- Protects a satellite receiver on a drone's arm from rain, sun and knocks without blocking its signals.
- All sizes start from the receiver's upright axis and the flat plate that it stands on.
- Receiver: 29 mm across up to 9 mm high, then about 20 mm across, 52 mm high in all. Its plug and wires leave on the inboard side, and the wires go down through a 10.5 mm pipe, 43 mm inboard.
- Plate: a teardrop with a 20 mm radius round the axis and a 7 mm radius round a point 86 mm inboard.
- Two 2.2 mm thread-forming screws come up through the plate, 27 mm inboard and 12.8 mm to each side. They reach 5 mm above it.
- Wind of 10 m/s presses with less than 1 N.
- 200 needed a year.

The receiver needs a cover that radio waves pass, so metal is out. PA12 lets the signal through, and sintering makes the hollow, leaning shape without a mould. Pale paint seals the surface and throws back sunlight.

The load is tiny, so the wall is 1 mm at the nose and about 1.2 mm on the sloping tail. The inside is 60 mm high, which leaves 8 mm above the receiver. At the base the nose clears the can by 4.5 mm.

The rim matches the plate. From there the tail leans in towards the top, because only the plug and the wires need room behind the receiver, and they lie low. Two solid posts, 7 mm high, grow from the side walls. Their 1.7 mm holes are 6 mm deep, so the screws, which reach 5 mm, do not bottom. The last 1.8 mm of each is its point, which leaves 3.2 mm of full thread, ample for so small a load. A small round cap finishes the top.

The part in build123d (millimetres):

```python
"""Dome."""

from build123d import *

PILOT = 1.7  # for 2.2 thread-forming screws
DOME_WALL = 1
DOME_ROWS = ((0, 20, -86, 7), (18, 18, -58, 7), (36, 16, -33, 7), (54, 14, -12, 7))  # height, nose radius, tail's middle and radius
DOME_CROWN, DOME_CAP = ((59, 12, -8.5, 6), (61, 9, -6, 4.5)), (13, 2.5)
DOME_SCREWS = ((-27, 12.8), (-27, -12.8))
CUT = Mode.SUBTRACT
MIDDLE = ((0, 0),)


def rod(d, start, end, at=MIDDLE, plane=Plane.XY, mode=Mode.ADD):
    """Round bosses or holes along a plane's normal."""
    with BuildSketch(plane.offset(start)) as sketch, Locations(*at):
        Circle(d / 2)
    extrude(sketch.sketch, end - start, mode=mode)


def oblong(w, h, r=0, plane=Plane.XY, at=MIDDLE):
    with BuildSketch(plane) as sketch, Locations(*at):
        RectangleRounded(w, h, r) if r else Rectangle(w, h)
    return sketch.sketch


def pad(w, h, start, end, r=0, at=MIDDLE, plane=Plane.XY, mode=Mode.ADD):
    """Rectangular pads or pockets along a plane's normal."""
    extrude(oblong(w, h, r, plane.offset(start), at), end - start, mode=mode)


def teardrop(z, nose, tail_x, tail, inset=0):
    nose, tail = nose - inset, tail - inset
    lean = (nose - tail) / tail_x
    wide = (1 - lean ** 2) ** 0.5
    a, b = (nose * lean, nose * wide), (tail_x + tail * lean, tail * wide)
    with BuildSketch(Plane.XY.offset(z)) as sketch:
        with BuildLine():
            ThreePointArc((a[0], -a[1]), (nose, 0), a)
            Line(a, b)
            ThreePointArc(b, (tail_x - tail, 0), (b[0], -b[1]))
            Line((b[0], -b[1]), (a[0], -a[1]))
        make_face()
    return sketch.sketch


with BuildPart() as room:
    loft([teardrop(z, nose, tail_x + DOME_WALL, tail, DOME_WALL) for z, nose, tail_x, tail in DOME_ROWS])
    with Locations((0, 0, DOME_ROWS[-1][0])):
        Cone(12.5, 7, 6, align=(Align.CENTER, Align.CENTER, Align.MIN))
    pad(5.5, 9, 0, 7, 2, [(x, y * 1.15) for x, y in DOME_SCREWS], mode=CUT)
with BuildPart() as dome:
    loft([teardrop(*row) for row in DOME_ROWS])
    loft([teardrop(*row) for row in (DOME_ROWS[-1], *DOME_CROWN)])
    rod(DOME_CAP[0], DOME_CROWN[-1][0], DOME_CROWN[-1][0] + DOME_CAP[1])
    fillet(dome.edges().sort_by(Axis.Z)[-1], 1.5)
    add(room.part, mode=CUT)
    rod(PILOT, 0, 6, DOME_SCREWS, mode=CUT)

result = dome.part
```
